Design the middle layer of a small servo's case, 20,000 a year. It surrounds the motor, carries off its heat (1.6 W lasting, 23 W in short stalls) and is clamped between two mouldings of 20.2 x 40.5 mm that lie 12.5 mm apart. Positions are from the middle of that outline, y lengthwise. The motor, 17 mm across, passes through at y = -9.95. Four 2 mm screws pass at x = ±7.9, y = ±17.95. Tabs on both mouldings locate against the inside, with outer faces at x = ±8.85 and y = ±19.0. A circuit board is pushed up against the lower face; its edges reach x = ±8.8 between y = 2.1 and 11.5 and need something to bear on. A sensor hangs in the space above the board, 10 mm across at y = 10.25, with ears out to x = ±7.7 between y = 4.6 and 7.9. The outside is visible.

Every feature but one chamfer runs straight through from one moulding to the other, so this is a slice of an extruded profile: 6063-T6, sawn to 12.5 mm and anodised. The alloy extrudes thin walls well and spreads the motor's heat.

The pocket is extruded at 16.5 mm and bored to 17.1, which leaves 0.05 mm a side round the motor, with a chamfered mouth at the top. The wall between motor and board space is 1.2 mm. The outer walls are 1.1 mm where the tabs enter, so the tabs have 0.15 mm of play.

Closed screw holes would each need their own thin core in the die. At the motor end one 2.4 mm wide slot joins both screws to the pocket. At the other end each 2.4 mm channel opens into the bay by a slit. The profile then has two hollows in place of six.

Four ribs at y = 3.5 and 10 reach in to x = ±7.6. They overlap the board's edges by 1.2 mm and pass either side of the sensor's ears.

CAD program (build123d, mm):

```python
"""Middle body. Its lower face is at z = 6.2; z = 0 is the underside of the whole case."""

import math
from build123d import *

CASE_W = 20.2
CASE_L = 40.5
CORNER_R = 0.5
BODY_Z = 6.2
DECK_Z = 18.7
DRAFT = 0.5
LEAD_IN = 0.3
OUTPUT_Y = CASE_L / 2 - 10
LAST_CENTRES, CENTRES = 11.2, 9.0
CENTRE_Y = OUTPUT_Y - LAST_CENTRES
MOTOR_Y = CENTRE_Y - CENTRES
CASE_SCREW_X, CASE_SCREW_Y = 7.9, 17.95
CASE_SCREWS = [(sx * CASE_SCREW_X, sy * CASE_SCREW_Y) for sy in (-1, 1) for sx in (-1, 1)]
BODY_WALL, POCKET_D, EXTRUDED_POCKET_D, POCKET_WALL, PROFILE_R = 1.1, 17.1, 16.5, 1.2, 0.4
PORT_D, PORT_WALL, PORT_SLIT = 2.4, 1.0, 1.6
BOARD_RIB_X, BOARD_RIB_T, BOARD_RIB_YS = 7.6, 1.2, (3.5, 10)  # ribs that the board's edges are pushed up against


def level(z):
    return Plane.XY.offset(z)


def drafted(sketch, height, angle=DRAFT):
    """Prisms on a level sketch, up or down, whose sides lean in by the draft."""
    prisms = []
    for face in sketch.faces():
        prism = Solid.extrude(face, (0, 0, height))
        sides = [side for side in prism.faces() if abs(side.normal_at().Z) < 0.5]
        prisms.append(prism.draft(sides, Plane(face.center(), z_dir=(0, 0, height)), angle))
    return prisms


def is_corner(edges, vertex):
    """Whether the two edges that meet at vertex make an angle."""
    ways = [edge.tangent_at(end) for edge in edges for end in (0, 1) if (edge.position_at(end) - vertex.center()).length < 1e-4]
    return len(ways) == 2 and abs(ways[0].dot(ways[1])) < 0.999


def discs(z, places, d):
    with BuildSketch(level(z)) as circles:
        with Locations(*places):
            Circle(d / 2)
    return circles.sketch


def case_outline(z, inset=0.0):
    with BuildSketch(level(z)) as outline:
        RectangleRounded(CASE_W - 2 * inset, CASE_L - 2 * inset, CORNER_R)
    return outline.sketch


def board_ribs(z):
    with BuildSketch(level(z)) as ribs:
        with Locations(*[(sx * CASE_W / 2, y) for sx in (-1, 1) for y in BOARD_RIB_YS]):
            SlotOverall(CASE_W - 2 * BOARD_RIB_X, BOARD_RIB_T)
    return ribs.sketch


def body_section():
    """The extruded profile: motor pocket, bay for the electrics, and screw channels."""
    rear = CASE_SCREWS[2:]
    with BuildSketch() as bay:
        with Locations((0, MOTOR_Y)):
            Rectangle(CASE_W - 2 * BODY_WALL, CASE_L / 2 - BODY_WALL - MOTOR_Y, align=(Align.CENTER, Align.MIN))
            Circle(POCKET_D / 2 + POCKET_WALL, mode=Mode.SUBTRACT)
        add(board_ribs(0), mode=Mode.SUBTRACT)
        with Locations(*rear):
            Circle(PORT_D / 2 + PORT_WALL, mode=Mode.SUBTRACT)
            Circle(PORT_D / 2)
        for x, y in rear:
            with Locations(Location((x, y), 270 - math.copysign(45, x))):
                Rectangle(PORT_D + PORT_WALL, PORT_SLIT, align=(Align.MIN, Align.CENTER))
        with Locations((0, MOTOR_Y)):
            Circle(EXTRUDED_POCKET_D / 2)
        with Locations((0, -CASE_SCREW_Y)):
            SlotCenterToCenter(2 * CASE_SCREW_X, PORT_D)
        fillet([corner for corner in bay.vertices() if is_corner(bay.edges(), corner)], PROFILE_R)
    with BuildSketch(level(BODY_Z)) as section:
        add(case_outline(0))
        add(bay.sketch, mode=Mode.SUBTRACT)
    return section.sketch


with BuildPart() as body:
    extrude(body_section(), DECK_Z - BODY_Z, dir=(0, 0, 1))
    extrude(discs(BODY_Z, [(0, MOTOR_Y)], POCKET_D), DECK_Z - BODY_Z, mode=Mode.SUBTRACT)
    add(drafted(discs(DECK_Z, [(0, MOTOR_Y)], POCKET_D + 2 * LEAD_IN), -2 * LEAD_IN, 45), mode=Mode.SUBTRACT)

result = body.part
```
